Background: a vibration table for noise tests is guided by level strips of spring steel, which can ring like a ruler on a desk. Each strip needs something that damps it.

- The strip is 2.5 mm thick. Its open part runs between the edge of a bracket and a clamping block, 100 mm apart, and tapers from 100 to 84 mm in width.
- Bracket and block are 150 mm wide, and rise at least 27 mm above the strip.
- At full stroke the strip tilts by up to 6 degrees against the bracket's edge.
- The damper must not stiffen the strip noticeably, rattle, or drill into it.
- Indoor air.
- Forty a year.

Ringing is best damped where the strip moves, by something soft that moves with it. A block of foam bonded to the strip does that: it adds very little stiffness, has no hard face to rattle, and needs no hole in the spring.

The pad is 94 mm long, so 3 mm stay open at each end. When the strip tilts by 6 degrees at the bracket, the top edge of a 25 mm thick pad leans over by 25 x sin 6° = 2.6 mm, and still doesn't touch. A thicker pad would need a wider gap. At 25 mm it also stays below the tops of its neighbours.

It is 150 mm wide, like bracket and block, and so overhangs the strip on both sides. There is one 8 mm hole near a corner. Laser cutting from sheet needs no tool.

CAD program (CadQuery, mm):

```python
"""Guide pad."""

import cadquery as cq

GUIDE_W = 150
GUIDE_SPAN = 100
GUIDE_PAD_T = 25
PAD_GAP = 3
PAD_HOLE = 8
PAD_HOLE_AT = (-32, 62)

size = (GUIDE_SPAN - 2 * PAD_GAP, GUIDE_W)
t = GUIDE_PAD_T
bolts = [PAD_HOLE_AT]
d = PAD_HOLE

result = (
    cq.Workplane("XY")
    .rect(*size)
    .pushPoints(bolts)
    .circle(d / 2)
    .extrude(t)
)
```
